- Holds a satellite and compass receiver above the electronics of a spray drone, under a plastic canopy.
- Datum: centre of the receiver, a flat-bottomed disc 50 mm across that weighs 38 g and is glued down.
- Support: two hexagonal posts, 5.5 mm across flats, with M3 threads. They stand 36 mm to either side of the datum and 14 mm ahead of it.
- The compass must not be disturbed, and heavy currents run below.
- Vibration from six rotors; otherwise dry, up to about 60 °C.
- 1,000 a year.

Next to a compass I want a sheet that is neither magnetic nor conductive, so that no eddy currents flow in it. Phenolic laminate is neither, stays stiff at 60 °C and is cheap. The part is flat, so it is routed and drilled from sheet with no tool to pay for.

It is 2 mm thick. The load is only 38 g, so stiffness against vibration matters more than strength.

The outline covers the whole 50 mm disc, with at least 1 mm to spare, so the glue has its full area. At the posts it widens to 84 mm, which leaves 6 mm from each hole's centre to the edge. Behind them it tapers to about 36 mm. The corners have a 5 mm radius. The two 3.4 mm holes lie 39 mm from the datum, well outside the disc, so the screws can be reached with the receiver in place.

The part in build123d (millimetres):

```python
"""Receiver plate."""

from build123d import *

CLEAR = {3: 3.4, 4: 4.5, 5: 5.5, 6: 6.6}
RECEIVER_POST = (36, -14)
RECEIVER_T = 2
RECEIVER_PLATE = [(20, -26), (42, -20), (42, -6), (18, 26)]


def outline(points, plane=Plane.XY, r=0):
    turn = sum(a[0] * b[1] - a[1] * b[0] for a, b in zip(points, [*points[1:], points[0]]))
    with BuildSketch(plane) as sketch:
        Polygon(*(points if turn > 0 else points[::-1]), align=None)
        if r:
            fillet(sketch.vertices(), r)
    return sketch.sketch


def discs(d, at=((0, 0),), plane=Plane.XY):
    with BuildSketch(plane) as sketch:
        with Locations(*at):
            Circle(d / 2)
    return sketch.sketch


def both_sides(half):
    return [*half, *((-x, y) for x, y in half[::-1])]


def receiver_plate_face():
    with BuildSketch() as face:
        add(outline(both_sides(RECEIVER_PLATE), r=5))
        add(discs(CLEAR[3], both_sides([RECEIVER_POST])), mode=Mode.SUBTRACT)
    return face.sketch


with BuildPart() as plate:
    extrude(receiver_plate_face(), RECEIVER_T)

result = plate.part
```
